The mist filter of our vacuum pump is changed from the front, and this cap closes its chamber. Quantity: 3,000 a year.

Datum is the oil case's front face, on the filter's axis. The case has an M55 × 2 thread in a wall about 10 mm thick. In its mouth is a counterbore, 60.4 mm wide and 1.5 mm deep, with an O-ring of 56 × 2 mm.

A coil spring, 24 mm outside, presses the cartridge onto its seat. It stands on the cartridge 15.5 mm inside the face and must be 22 mm long when the cap is tight. The cartridge's 20 mm knob passes through the spring and ends 5.5 mm outside the face. The cartridge must not be able to leave its seat.

The exhaust's axis is 60 mm away, with a hose clamp about 55 mm across. Inside there is warm oil mist and, at worst, 0.5 bar gauge. The cap is opened with an ordinary spanner.

The cap is thread, lid, spring seat and spanner grip in one, which favours injection moulding. Glass-filled nylon stands warm oil and carries the load easily: 0.05 × π × 30.2² = 143 N on a 55 mm thread.

The 64 mm rim lands on the case just outside the counterbore, so the O-ring is always squeezed from 2 to 1.5 mm, however hard the cap is tightened. A wider rim would soon catch on the exhaust's clamp as the cap comes out, since it passes by less than 1 mm.

A 30 mm hexagon stands 15 mm out from the case. It is hollow, because a solid one would sink and warp as it cools, and the hollow takes spring and knob. Ribs across its roof end 6.5 mm outside the case's face. That gives the spring its 22 mm, and stops the knob after 1 mm if pressure lifts the cartridge.

The skirt reaches 12 mm into the case, with a chamfer to start the thread.

The part in CadQuery (millimetres):

```python
"""Filter cap."""

import math

import cadquery as cq

FILTER_SPRING = (1.6, 24, 22)
CAP_D = 64
CAP_H = 10
CAP_THREAD = 55
CAP_SKIRT = 12
CAP_WALL = 3.5
CAP_HEX = 30
CAP_TOP = 15
FILTER_SUNK = 15.5


def turned(profile):
    return cq.Workplane("XZ").polyline(profile).close().revolve(360, (0, 0), (0, 1))


def hexagon(flats, z):
    return cq.Workplane("XY", origin=(0, 0, z)).polygon(6, flats / math.cos(math.pi / 6))


def cap_room():
    """The spring is seated on ribs in the hollow hexagon, which also stop the filter 1 over its seat."""
    bore, seat, roof = CAP_THREAD / 2 - CAP_WALL, FILTER_SPRING[2] - FILTER_SUNK, CAP_TOP - 3
    room = turned([(0, -CAP_SKIRT), (bore + 0.3, -CAP_SKIRT), (bore, seat - 3.5), (bore - 1.5, seat - 2), (0, seat - 2)])
    room = room.union(hexagon(FILTER_SPRING[1] + 0.6, seat - 2).extrude(roof - seat + 2, taper=1))
    for angle in (30, 90, 150):
        rib = (
            cq.Workplane("XY", origin=(0, 0, roof))
            .transformed(rotate=(0, 0, angle))
            .rect(CAP_HEX, 1.8)
            .extrude(seat - roof, taper=1)
        )
        room = room.cut(rib)
    return room


r, t, deck = CAP_D / 2, CAP_THREAD / 2, CAP_H - 2.5
cap = turned([(0, -CAP_SKIRT), (t - 1, -CAP_SKIRT), (t, 1 - CAP_SKIRT), (t, 0), (r, 0), (r - 0.2, CAP_H - 1.5), (r - 1.2, CAP_H),
              (r - 2.5, CAP_H), (r - 2.8, CAP_WALL), (t - 0.3, CAP_WALL), (t - 2.5, deck), (0, deck)])
cap = cap.union(hexagon(CAP_HEX, deck).extrude(CAP_TOP - deck, taper=1))  # for a spanner

result = cap.cut(cap_room())
```
